A toothed belt in a robot's wrist has fixed pulley centres, so its idler must set the tension. Design the pin that carries the idler.

- Datum: the machined cheek, z = 0. Pulleys of 38.2 mm pitch diameter stand at x = 0 and x = −109.7.
- Belt: 340 mm long, 9 mm wide, its middle at z = 24.5. It has about 0.6 mm of slack.
- Idler: a bought ball bearing, 15 × 24 × 10 mm, that runs on the belt's back. With its centre at (−68, 26.7) it takes up that slack.
- The cheek offers one M5 thread at (−65, 26.7).
- Belt pull is at most 133 N, and the idler bends the belt by 13°.
- A cover's roof at z = 33.5 limits the height, screw head included.
- Adjustable with hand tools from the open side. 300 a year.

With one thread and no room for a slide, I turn the idler about its own screw. The pin's centre lies 3 mm from the screw, so half a turn moves the idler up to 6 mm across the belt. That takes up about 1.3 mm of belt, twice the slack.

The body is 18 mm in diameter and 19.5 mm long, which puts the 10 mm bearing seat from z = 19.5 to 29.5, centred on the belt. The seat is 15.01 mm, a light press for the inner ring, and the 18 mm shoulder stops it. A low screw head still fits under the roof.

Load is small: 133 N × 0.225 rad = 30 N. The holes decide the section: the 5.5 mm screw hole leaves 1.75 mm of wall at the seat. A 3 mm hole, 6 deep, on the other side takes a peg that turns the pin while the screw is tightened, and leaves 1.5 mm. So I choose C45 steel.

It is turned from bar, and both holes are drilled off centre on the mill.

The model, in CadQuery:

```python
"""Far eccentric. The pin's own axis is x = y = 0, and the cheek that it stands on is z = 36."""

import cadquery as cq

PRESS = 0.01
CLEARANCE = {3: 3.4, 4: 4.5, 5: 5.5, 6: 6.6, 8: 9, 10: 11, 12: 13.5, 16: 17.5}

FAR_CHEEK_Y = -58
IDLER = (15, 24, 10)
IDLER_THROW = 3
IDLER_SCREW = 5

SMALL_MITRE_BACK, LARGE_MITRE_BACK = 22, 44
FAR_SHIFT = LARGE_MITRE_BACK - SMALL_MITRE_BACK
CARTRIDGE_END = 53
PULLEY_END = 67
BELT_Z = (CARTRIDGE_END + 1 + PULLEY_END) / 2  # its middle
IDLER_Z = BELT_Z - IDLER[2] / 2, BELT_Z + IDLER[2] / 2
ECCENTRIC_D, PEG_HOLE = 18, (3, ((-4.5, 0),))
foot = -FAR_CHEEK_Y - FAR_SHIFT

low, high = IDLER_Z
pin = (
    cq.Workplane("XY", origin=(0, 0, foot))
    .circle(ECCENTRIC_D / 2)
    .extrude(low - foot)
    .edges("%CIRCLE")
    .chamfer(0.3)
    .faces(">Z")
    .workplane(origin=(0, 0, low))
    .circle((IDLER[0] + PRESS) / 2)
    .extrude(high - low)
    .faces(">Z")
    .edges()
    .chamfer(0.3)
)
pin = (
    pin.faces(">Z")
    .workplane(origin=(0, 0, high))
    .pushPoints([(IDLER_THROW, 0)])
    .hole(CLEARANCE[IDLER_SCREW])
)
pin = (
    pin.faces(">Z")
    .workplane(origin=(0, 0, high))
    .pushPoints(PEG_HOLE[1])
    .hole(PEG_HOLE[0], 6)
)

result = pin
```
